- Caps a robot's lifting column and links its motor to its ball screw. 12 a year.
- Datum: screw axis and column top; y points backward.
- Column: M4 threads at (±26, 24) and (±26, 43); 3 mm dowels at (±17, 45.5), standing 6 mm up.
- Screw: two bearings, 28 mm outside and 8 mm wide each, clamped by a ring with M3 on a 36 mm circle.
- Motor: hangs behind the column at y = 87.5, with 3 mm of belt adjustment. 60 mm flange, 50 mm pilot, M5 on a 70 mm circle, shaft 30 mm long.
- Both pulleys are 19 mm wide, centred 39 mm above the datum.
- The motor's cable and a hose conduit arrive from below at (119, −8) and (119, 6). A bracket under the plate holds them, on two 2.9 mm screws put in from above at (104, −8) and (104, 6). The cable goes down again to the motor at (45, 87.5); its M12 plug needs a 16 mm opening at both places. Two air hoses go down the column at (24, 33.5) and a sensor lead at (−24, 33.5).
- A hood sits on top; a cover strip is screwed to the front at y = −24.
- Thrust: 1,000 N either way.

One 20 mm plate of 6061-T6 holds both shafts, so the belt distance depends on one milled part. It is painted.

The motor sits in a recess 14 mm deep from below. On a flat underside its 30 mm shaft would enter the pulley by only 0.5 mm; now it enters 14.5 mm. Slots for pilot and screws give the 3 mm of adjustment.

The bearing seat is 15.4 mm deep for a pair of nominally 16 mm, so that the outer rings always stand proud and the ring clamps them instead of the plate. Each bearing made for pairing may be 0.25 mm narrow: such a pair is only 15.5 mm wide, and in a seat of 15.9 mm it would lie 0.4 mm below the face, loose under the ring. In this seat it stands 0.1 mm proud, and a pair of full width 0.6 mm. A recess under the ring, 0.5 mm deep, takes the depth off the seat's upper end, so that the screw keeps its height. As the ring bridges a gap, its four M3 screws are tightened to only 0.6 Nm: about 1 kN each, together 4 kN against the thrust of 1 kN.

An upward thrust tries to tip the plate about the column's rear edge at y = 49. Each M4 screw at y = 24 then takes 1,000 × 49 × 25 / (2 × (25² + 6²)) = 930 N, well within a tightened M4. The right side is pocketed to a 3.5 mm floor, as room for the cables to turn under the hood.

CAD program (CadQuery, mm):

```python
"""Head plate."""

import math
import cadquery as cq

PITCH = {2.5: 0.45, 3: 0.5, 4: 0.7, 5: 0.8, 6: 1, 10: 1, 12: 1.75}  # M10 is the fine thread
CLEAR = {2.5: 2.9, 3: 3.4, 4: 4.5, 5: 5.5, 6: 6.6}
LEAD_IN = 0.5
SLIP = 0.03  # play of the seats that go over a pair of dowels


def row(count, pitch, middle=0):
    return [middle + (k - (count - 1) / 2) * pitch for k in range(count)]


def ring(circle, middle=(0, 0), first=45, count=4):
    turns = [math.radians(first + k * 360 / count) for k in range(count)]
    return [(middle[0] + circle / 2 * math.cos(a), middle[1] + circle / 2 * math.sin(a)) for a in turns]


PLUG_WAY = 16
IDLER_BEARING = (12, 28, 8, 17.1)
MOTOR = 60
MOTOR_PILOT = 50
MOTOR_CIRCLE = 70
STAGE_SLOT = 3
LOOP_OUT = 119
LOOP_Y = -1
LOOP_WAYS = row(2, 14)
COLUMN_L = 580
COLUMN_PORTS = [(x, y) for x in row(2, 52) for y in (24, 43)]
COLUMN_PINS = [(x, 45.5) for x in row(2, 34)]
HOSE_WAYS = [(x, 33.5) for x in row(2, 48)]
FACE_Y = -24
COVER_SCREWS = row(2, 18)
Z_STAGE = 87.5
HEAD_T = 20
HEAD_SHOULDER = 4.1
RING_SINK = 0.5  # each of the two bearings may be 0.25 narrow
HEAD_FLOOR = 3.5
MOTOR_SINK = 14
HEAD_PLAN = [(-50, FACE_Y), (130, FACE_Y), (130, 16), (54, 122), (-50, 122)]
HEAD_HOOD_SCREWS = [(-42, -16), (-42, 114), (44, -16)]
MOTOR_WAY = (45, Z_STAGE)
LOOP_SCREW_X, RETAINER, RETAINER_CIRCLE = 104, (43, 23, 4), 36


def tapped(spots, size, depth):
    """A blind thread, drilled three and a half pitches deeper."""
    return spots.cboreHole(size - PITCH[size], size, depth, depth + 3.5 * PITCH[size])


def seats(spots, d, depth):
    lead = LEAD_IN if d > 8 else 0.3
    return spots.cskHole(d, d + 2 * lead, 90, depth)


def prism(z, corners, depth, r):
    return cq.Workplane(origin=(0, 0, z)).polyline(corners).close().extrude(depth).edges("|Z").fillet(r)


COVER_Z = COLUMN_L + 6


def motor_recess():
    return (
        cq.Workplane(origin=(0, Z_STAGE + 8, 0))
        .rect(MOTOR + 4, MOTOR + 22)
        .extrude(MOTOR_SINK)
        .edges("|Z")
        .fillet(6.5)
    )


top = HEAD_T
upper = cq.Workplane(origin=(0, 0, top))
bearing_seat = cq.Workplane(origin=(0, 0, top - RING_SINK))
under = cq.Workplane("YX")
front = cq.Workplane("XZ", origin=(0, FACE_Y, 0))

cable_room = prism(
    HEAD_FLOOR, [(54, -19), (126, -19), (126, 14), (52, 114), (36, 114), (36, -4), (54, -4)], top, 6.5
)
plate = prism(0, HEAD_PLAN, top, 4).cut(cable_room).cut(motor_recess())

plate = (
    plate.copyWorkplane(upper)
    .pushPoints([(0, Z_STAGE)])
    .slot2D(STAGE_SLOT + MOTOR_PILOT + 0.2, MOTOR_PILOT + 0.2, 90)
    .cutThruAll()
    .pushPoints(ring(MOTOR_CIRCLE, (0, Z_STAGE)))
    .slot2D(STAGE_SLOT + CLEAR[5], CLEAR[5], 90)
    .cutThruAll()
    .pushPoints([(0, 0)])
    .hole(RETAINER[0] + 1, RING_SINK)  # the ring follows a narrow pair down into it
    .pushPoints([(0, 0)])
    .hole(RETAINER[1])
)
plate = seats(
    plate.copyWorkplane(bearing_seat).pushPoints([(0, 0)]), IDLER_BEARING[1], top - RING_SINK - HEAD_SHOULDER
)
plate = tapped(plate.copyWorkplane(bearing_seat).pushPoints(ring(RETAINER_CIRCLE)), 3, 7.5)
plate = (
    plate.copyWorkplane(upper)
    .pushPoints(COLUMN_PORTS)
    .hole(CLEAR[4])
    .pushPoints(HOSE_WAYS)
    .hole(9)
    .pushPoints([MOTOR_WAY])
    .hole(PLUG_WAY)
    .pushPoints([(LOOP_OUT - 1.5, LOOP_Y)])
    .slot2D(14 + PLUG_WAY, PLUG_WAY, 90)
    .cutThruAll()
    .pushPoints([(LOOP_SCREW_X, LOOP_Y + y) for y in LOOP_WAYS])
    .hole(CLEAR[3])
)
plate = tapped(plate.copyWorkplane(upper).pushPoints(HEAD_HOOD_SCREWS), 4, 10)
plate = seats(plate.copyWorkplane(under).pushPoints([(y, x) for x, y in COLUMN_PINS]), 3 + SLIP, 7)
plate = tapped(plate.copyWorkplane(front).pushPoints([(x, COVER_Z - COLUMN_L) for x in COVER_SCREWS]), 3, 6.5)

result = plate
```
